An energy chain feeds the film carriage that climbs a pallet wrapper's mast, and this part houses the upper 900 mm of its run. The chain is 17 mm wide and 16 mm high. Only its moving strand comes this high; it runs 96 mm from the line of the standing strand, which is the datum. A lug on the carriage tows the moving strand, 104 to 109 mm from the datum. It enters from the mast's side, reaches 14 mm past the chain's mid-plane and climbs to 875 mm above the part's lower end. The near edge of a lift chain runs 135 mm from the datum. Mast brackets meet the part 20.5 mm from the chain's mid-plane, with M5 screws 5 mm from the datum, at heights of 10, 720 and 740 mm. The lowest bracket also holds a lower length of the same section, which butts flush against the part's lower end. A 9 mm cable enters opposite the mast, 25 mm from the datum and 70 mm up, in a grommet for a 28 mm hole. Quantity: 150 yearly.

The carriage's lug must travel the whole length, so the housing has to stay open toward the mast. I fold a channel from 1.5 mm DC01 with three bends. It has a back 128.5 mm wide inside, a flange on each side and a 24 mm lip that meets the mast's brackets.

The inside is 40 mm deep, which leaves 7 mm beyond the lug's tip. The flange nearest the lift chain stops 4 mm short of the lip's plane and keeps the two chains apart.

The part is 900 mm long, so it ends 25 mm above the lug's highest place, and the lug never has to find its way back past an edge. Sheet of 1.5 mm is too thin for a useful M5 thread, so the lip has three 6.4 mm holes for clinch nuts. The 28 mm hole in the back takes the cable's grommet. Loads are only the cable's weight and the touch of the moving chain, and powder coating suits a dry hall.

The part in FreeCAD (millimetres):

```python
"""Upper trough. It stands on z = 0; the constants give heights from the floor, where its lower end lies at 1570.
The datum, the standing strand's line, is at x = 282, and all that is measured from it lies toward smaller x.
The chain's mid-plane is at y = 127, and the mast lies toward smaller y."""

import FreeCAD as App
import Part
from FreeCAD import Vector

LEFT = Vector(0, -1, 0)
RIGHT = Vector(0, 1, 0)
CLINCH = {4: (5.4, 7.9), 5: (6.4, 8.7)}  # self-clinching nuts: hole and body
ENERGY_H = 16
ENERGY_R = 48
ENERGY_X = (186, 186 + 2 * ENERGY_R)
TROUGH_T = 1.5
TROUGH_JOINT = 1570
TROUGH_TOP = 2470
TROUGH_Y = (108, 148)
TROUGH_LIP = 24
TROUGH_X = (161.5, ENERGY_X[1] + ENERGY_H / 2)
TROUGH_ARMS_Z = (760, TROUGH_JOINT, 2300)
TROUGH_SCREWS = [(277, -10), (277, 10)]
TROUGH_INLET, GROMMET = (257, 1640), (28, 22)  # the grommet's hole and bore


def rounded(shape, corners, height, r):
    """The shape with its upright edges at the corners rounded."""
    middles = [Vector(x, y, height / 2) for x, y in corners]
    edges = [e for e in shape.Edges if any((e.CenterOfMass - m).Length < 1e-3 for m in middles)]
    return shape.makeFillet(r, edges)


def holes(points, y, way, d, depth):
    """Holes that go in from each place on an upright face at y, from their x and z."""
    return [Part.makeCylinder(d / 2, depth, Vector(x, y, z), way) for x, z in points]


TROUGH_HOLES = [(x, arm + z) for arm in TROUGH_ARMS_Z for x, z in TROUGH_SCREWS]


def trough(low, top):
    """Its rear flange keeps the energy chain from the lift chain, and its lip takes the brackets' screws."""
    (rear, front), (lip, back), t = TROUGH_X, TROUGH_Y, TROUGH_T
    inner = [(rear, back), (front, back), (front, lip)]
    outer = [(front + t, lip - t), (front + t, back + t), (rear - t, back + t)]
    points = [(rear, lip + 4), *inner, (front - TROUGH_LIP, lip),
              (front - TROUGH_LIP, lip - t), *outer, (rear - t, lip + 4)]
    section = Part.Face(Part.makePolygon([Vector(x, y, 0) for x, y in points + points[:1]]))
    sheet = section.extrude(Vector(0, 0, top - low))
    sheet = rounded(sheet, inner, top - low, t)
    sheet = rounded(sheet, outer, top - low, 2 * t)
    return sheet.cut(holes([(x, z - low) for x, z in TROUGH_HOLES if low < z < top], lip, LEFT, CLINCH[5][0], t))


upper_length = trough(TROUGH_JOINT, TROUGH_TOP)
inlet = (TROUGH_INLET[0], TROUGH_INLET[1] - TROUGH_JOINT)
upper_length = upper_length.cut(holes([inlet], TROUGH_Y[1], RIGHT, GROMMET[0], TROUGH_T))

result = upper_length
Part.show(result)
```
